Each broad side of a very small servo carries its name and rating on a printed field of at least 12 × 7 mm, so 400,000 pieces are needed a year. The side is smooth clear ABS, flat for 18 mm along its length and 12.9 mm high up to the mounting ears, with a fine seam 4.7 mm above the base. The servo slides into a tray with only 0.2 mm of room on each side, and is handled with greasy fingers at the service bench.

The tray decides the thickness. With 0.2 mm of room a side, a film 0.1 mm thick leaves half of it free, so the edge does not catch when the servo is pushed in.

I make the label 13.4 × 8.2 mm, which holds the printed field with a margin all round and stays between the wall's rounded corners. Its foot laps 0.3 mm over the seam. Its corners are rounded to 0.2 mm.

PET film resists grease and does not tear when it is rubbed, where paper would soak and lift. The film is self-adhesive and cut from the roll on an engraved die, since steel rule 0.7 mm thick cannot be bent to a 0.2 mm corner. The outline is the same either way round, so one cut serves both sides of the servo.

The part in OpenSCAD (millimetres):

```openscad
// Label.

$fn = 96;

label_l = 13.4;
label_h = 8.2;
label_t = 0.1;
label_r = 0.2;

module rounded_rectangle(l, h, r) {
    offset(r = r)
        square([l - 2 * r, h - 2 * r], center = true);
}

module label() {
    linear_extrude(height = label_t)
        rounded_rectangle(label_l, label_h, label_r);
}

label();
```
